- The catch of a robot joint's holding brake: it turns with the motor shaft until a pin rises and stops it.
- Datum: the shaft's axis and the star's underside.
- The shaft is Ø30. Two friction linings, Ø42 outside, grip the part from both sides and let it slip at up to 2.4 N m.
- The pin's axis is 31.5 mm from the shaft's. Its head is Ø10 × 2 mm; a Ø5 shank runs on above the head.
- Released, the head's top is 0.5 mm below the datum. It rises 2 mm to brake.
- The shaft turns at up to 3,030 rpm, geared 101:1 to the joint. The joint should move less than 1° before it is caught.
- Dry; lining dust.
- 12,000 a year.

Four arms catch the joint within 90°/101 = 0.9°. Three would allow 1.2°. More than four would leave the pin less time to rise: at 3,030 rpm one arm follows another in 5 ms.

The arms end in a flat 28.5 mm from the axis, and the rounded corners of that flat reach a radius of 28.6 mm. They overlap the pin's head by 2 mm and clear its shank by 0.3 mm after the bore's play. The raised head reaches 1.5 mm up the 1.52 mm thickness.

At 2.4 N m the head meets an arm's rounded corner with about 107 N, acting 22 mm from the axis. The 7 mm wide arm then sees about 45 MPa at its root. Strength is ample; repeated blows and wear at the corner decide the material, so I use C45, blanked and hardened.

The hub is about Ø42, so the linings bear on nearly their full face. The Ø30.2 bore turns freely on the shaft, and only the linings carry torque.

CAD program (build123d, mm):

```python
"""Large brake star."""

import math
from collections import namedtuple
from types import SimpleNamespace
from build123d import *

MOUTH_BACK = 1.2
STOCK = 0.5
BOARD_T, SHEET_T = 1.6, 1.52
STAR_Z = 5.7
STAR_T = 1.52
STAR_ARMS = 4
LINING_T = 1
CODE_SHIM = 0.3
OUT_CODE_T = 4
READER = (4, 8, 2.5)
READER_GAP = 0.5
BOARD_POST = 16
CLAMP_SCREW = 8
TUBE_LIP = 1
Grommet = namedtuple("Grommet", "hole bore flange lip panel", defaults=(1.5,))
Wave = namedtuple("Wave", "outer inner t height newtons")  # a wave spring washer at its working height
ORing = namedtuple("ORing", "bore cord")
Circlip = namedtuple("Circlip", "t groove back lug lug_width eye gap")  # DIN 471


def polar(radius, degrees):
    return radius * math.cos(math.radians(degrees)), radius * math.sin(math.radians(degrees))


def spaced(count, start=0.0):
    return [start + 360 * k / count for k in range(count)]


class Size(SimpleNamespace):
    """One size of joint. Its origin is where the joint's axis (z, toward the lid) meets the side port's (x). Round sizes are radii."""

    __hash__ = object.__hash__

    def __init__(s, **sizes):
        super().__init__(**sizes)
        s.face = -s.out - s.band  # the output flange's face
        s.front = MOUTH_BACK - s.out  # the housing's mouth
        s.cast_front = s.front - STOCK
        s.spline_z = s.face + s.floor
        s.hat_z = s.seat - s.front_t - s.hat_t
        s.race_z = s.hat_z - s.race_w
        s.cam_top = s.spline_z + s.spline_w + 3
        s.stack_top = s.stack_z + s.stack
        s.deck = s.barrel_top + s.rear_t  # top of the rear plate
        s.front_bearing_z = s.seat - 0.5 - s.bearing_w
        s.rear_bearing_z = s.stack_top + 4
        s.preload_z = s.front_bearing_z - s.wave.height
        s.seal_z = s.preload_z - 1.5 - s.seal_w
        s.nest_z = s.deck + STAR_Z - LINING_T - s.nest_height
        s.slip_height = s.nest_height - (s.nest - 1) * s.wave.t  # of one washer in the nest
        s.circlip_z = s.deck + STAR_Z + STAR_T + LINING_T
        s.board_z = s.deck + BOARD_POST
        s.code_z = s.circlip_z + s.circlip.t + CODE_SHIM
        s.shaft_top = s.code_z + s.code_t
        s.collar_top = s.deck + STAR_Z - LINING_T - 0.4  # the shaft's two flats begin here
        s.board_top = s.board_z + BOARD_T
        s.support_z = s.board_top + s.mid_post
        s.support_top = s.support_z + SHEET_T
        s.hub_z = s.face - s.hub
        s.tube_z, s.tube_top = s.hub_z + TUBE_LIP, s.board_top + READER[2] + READER_GAP + OUT_CODE_T
        s.clamp_bore, s.clamp_r, s.clamp_angles = s.bearing_r - 1.5, s.clamp_pcr + 2.5, spaced(3, s.pin[1] + 60)
        s.clamp_screw_z = s.rear_bearing_z - 1.5 + CLAMP_SCREW
        s.rim_angles = spaced(s.rim_n, 180 / s.rim_n)
        s.gear_angles = spaced(s.gear_n, 180 / s.gear_n)
        s.spline_angles = spaced(s.spline_n)


LARGE = Size(
    name="Large", r=58, out=63, band=12, fan=26, blend=3.5, mouth=35.5, slant=23,
    crown=60.5, crown_slant=11, crown_edge=7, lid_wall=2.5, lid_screw=8, post_r=49, posts={50: 15, 143: 0, 217: 0, 310: 15}, pads={},
    # housing and coupling
    spigot=53, m=4, rim_n=10, rim_screw=10, wall=2.5, web=4, seat=-29.5, barrel_top=8, boss=8.5, window=7,
    # size 25 strain wave gear on its crossed roller bearing
    gear=25, gear_r=55, teeth_r=31.75, spline_r=42.5, spline_w=10, spline_pcr=38.5, spline_n=16, spline_screw=25, spline_seal=ORing(66, 1.5), brim_seal=ORing(90, 1.5),
    gear_pcr=51, gear_n=12, gear_screw=30, race_w=16, roller=3.5, hat_t=3, floor=8, hub=4, front_t=4,
    # frameless motor, shaft, bearings and seals
    stator_r=42.5, gap_r=31.5, coil_r=40.3, coil_h=5.5, neck_r=41.25, stack_z=-23, stack=23, rotor_r=25.5, amps=10,
    shaft_r=15, flat=14, track_r=14, cam_r=13, nose_r=12.5, bore_r=10.5, bearing_r=21, bearing_w=7, seal_r=20, seal_w=5, nose_seal_r=17.5, nose_seal_w=4,
    tube_r=9.75, tube_wall=1.25, wave=Wave(41.6, 35, 0.5, 2, 75),
    # rear plate, brake, encoders and board
    rear_t=5, rear_r=53.5, rear_pcr=49.5, rear_angles=(75, 165, 255, 345), rear_screw=12, lead=(36.5, 118), grommet=Grommet(8, 5, 12, 1.8),
    nest=2, nest_height=2.5, slip_newtons=65, clamp_pcr=24, circlip=Circlip(1.5, 28.6, 3.5, 5, 4, 2, 4.2), set_screws=(160, 250), board_hole=22, dowel_r=47, dowels=(100, 280),
    star_r=28.5, star_hub=21, star_arm=7, pin=(31.5, 180), code_r=21, code_t=3, code_shim_r=21, out_code_r=17, board_r=53, board_flat=45, mid_post=12, support_hub=22,
    grip=Grommet(16, 3.5, 20, 2), mount_r=28, plugs={"J1": (33, 14, 0), "J2": (32, -17, 180), "J3": (7, 43, 0), "J4": (12, -36, 0)})


def blank(outline, plane=Plane.XY):
    """The sketch of a flat outline; a third number at a corner is its radius."""
    with BuildSketch(plane) as sketch:
        with BuildLine():
            Polyline(*[p[:2] for p in outline], close=True)
        make_face()
        for x, y, radius in (p for p in outline if len(p) > 2):
            fillet(sketch.vertices().sort_by_distance((x, y, 0))[0], radius)
    return sketch.sketch


def spokes(tips, hub, half, corner):
    """The outline of a hub with straight arms; tips gives each arm's reach by its angle."""
    root, angles, outline = math.sqrt(hub ** 2 - half ** 2), list(tips), []
    for angle, following in zip(angles, [*angles[1:], angles[0] + 360]):
        arm = [(root, -half), (tips[angle], -half), (tips[angle], half), (root, half)]
        outline += [(*tuple(Vector(p).rotate(Axis.Z, angle))[:2], corner) for p in arm]
        free = following - angle - 2 * math.degrees(math.asin(half / hub))
        outline += [(*polar(hub * 1.03, (angle + following) / 2 + k * free / 6), hub / 2) for k in (-1, 1) if free > 40]
    return outline


def brake_star_outline(s):
    return spokes(dict.fromkeys(spaced(STAR_ARMS, s.pin[1] + 180 / STAR_ARMS), s.star_r), s.star_hub, s.star_arm / 2, 1)


s = LARGE

with BuildPart() as star:
    extrude(blank(brake_star_outline(s)), STAR_T)
    Hole(s.shaft_r + 0.1)

result = star.part
```
